- Leading tool of a screed robot: it spins at 300 rpm and pushes surplus sand-cement mix aside, 5 above the finished floor.
- Datum: the finished floor, upward positive.
- Wear sleeve: a steel tube, 110 bore and 116 outside, from 5 to 74. Four M6 screws hold it radially at 62, and something must locate its upper end.
- Hub: 52 across, seated at 72 and 16 high, with a spigot 24 across and 10 long below, and three M5 screws on a 37 circle. Its M8 set screw, at 79, is reached from the side.
- The arm above has a boss 44 across that reaches down to 89, and one 70 across down to 93.
- Loads: 6 N m, and 250 N sideways at the lower edge.
- Volume: 150 a year.

The sleeve takes the abrasion, so the drum only has to carry it and stay light. I turn it from acetal, which wet cement doesn't attack.

The core is 109.8, a loose fit in the sleeve, so a dealer can slide a worn one off even with some grit behind it. Above the core a rim of 120 gives the sleeve's end a shoulder at 74 and covers the joint from above. Four M6 threads, 19 deep, hold the sleeve.

The arm's boss comes down to 89 and the drum's rim ends at 90, so the top has a recess 92 wide and 18 deep, which takes hub and boss. An 8 mm hole through the rim reaches the set screw.

The side load acts 67 mm below the hub: 16.8 N m. Even if one M5 screw held that alone, on a 44.5 mm lever, it would see 376 N, which a 15 mm thread in acetal can take.

CAD program (FreeCAD, mm):

```python
"""Front drum."""

import math
import FreeCAD as App
import Part
from FreeCAD import Vector

DRUM_D = 120
FRONT_DRUM_Z, FRONT_DRUM_FLOOR, FRONT_RECESS_D, RIM_H, SLEEVE_D, SLEEVE_T, SLEEVE_SCREW_Z = (5, 90), 72, 92, 16, 116, 3, 62
DRUM_PCD = 37
DRUM_SPIGOT = (24, 10)
HUB_SCREW_Z = 7
LEFT = Vector(-1, 0, 0)
DOWN = Vector(0, 0, -1)
THREAD_PITCH = {3: 0.5, 4: 0.7, 5: 0.8, 6: 1, 8: 1.25, 10: 1.5}


def circle_of(pcd, count, start=45):
    return [(pcd / 2 * math.cos(a), pcd / 2 * math.sin(a)) for a in (math.radians(start + 360 * k / count) for k in range(count))]


def turned(points):
    """Revolves a closed outline of (radius, z) points about z."""
    outline = [Vector(r, 0, z) for r, z in points]
    face = Part.Face(Part.makePolygon(outline + outline[:1]))
    return face.revolve(Vector(0, 0, 0), Vector(0, 0, 1), 360)


def blind(point, along, size, depth):
    """A blind tapped hole, from its mouth along one direction."""
    r, pitch = size / 2, THREAD_PITCH[size]
    core, floor = r - pitch / 2, depth + 3 * pitch
    cutter = turned([(0, 0), (r, 0), (r, depth), (core, depth), (core, floor), (0, floor + 0.6 * core)])
    cutter.Placement = App.Placement(point, App.Rotation(Vector(0, 0, 1), along))
    return cutter


SPIGOT_DEPTH = DRUM_SPIGOT[1] + 0.5
CORE_D, RIM_Z = SLEEVE_D - 2 * SLEEVE_T, FRONT_DRUM_Z[1] - RIM_H

# (diameter, z) points, both rising
outside = [
    (0, FRONT_DRUM_Z[0]),
    (CORE_D - 2.2, FRONT_DRUM_Z[0]),
    (CORE_D - 0.2, FRONT_DRUM_Z[0] + 1),
    (CORE_D - 0.2, RIM_Z),
    (DRUM_D, RIM_Z),
    (DRUM_D, FRONT_DRUM_Z[1] - 1.5),
    (DRUM_D - 3, FRONT_DRUM_Z[1]),
]
recess = [
    (0, FRONT_DRUM_FLOOR - SPIGOT_DEPTH),
    (DRUM_SPIGOT[0], FRONT_DRUM_FLOOR - SPIGOT_DEPTH),
    (DRUM_SPIGOT[0], FRONT_DRUM_FLOOR - 0.5),
    (DRUM_SPIGOT[0] + 1, FRONT_DRUM_FLOOR),
    (FRONT_RECESS_D, FRONT_DRUM_FLOOR),
    (FRONT_RECESS_D, FRONT_DRUM_Z[1] - 1),
    (FRONT_RECESS_D + 2, FRONT_DRUM_Z[1]),
]
drum = turned([(d / 2, z) for d, z in outside + recess[::-1]])

# Threads for the hub, and a way through the rim for the set screw's key.
holes = [blind(Vector(x, y, FRONT_DRUM_FLOOR), DOWN, 5, 15) for x, y in circle_of(DRUM_PCD, 3, 60)]
holes.append(Part.makeCylinder(4, (DRUM_D - FRONT_RECESS_D) / 2 + 2, Vector(DRUM_D / 2 + 1, 0, FRONT_DRUM_FLOOR + HUB_SCREW_Z), LEFT))

# Threads for the sleeve screws
for u, v in circle_of(2, 4, 0):
    holes.append(blind(Vector(u * CORE_D / 2, v * CORE_D / 2, SLEEVE_SCREW_Z), Vector(-u, -v, 0), 6, 19))

result = drum.cut(holes)
Part.show(result)
```
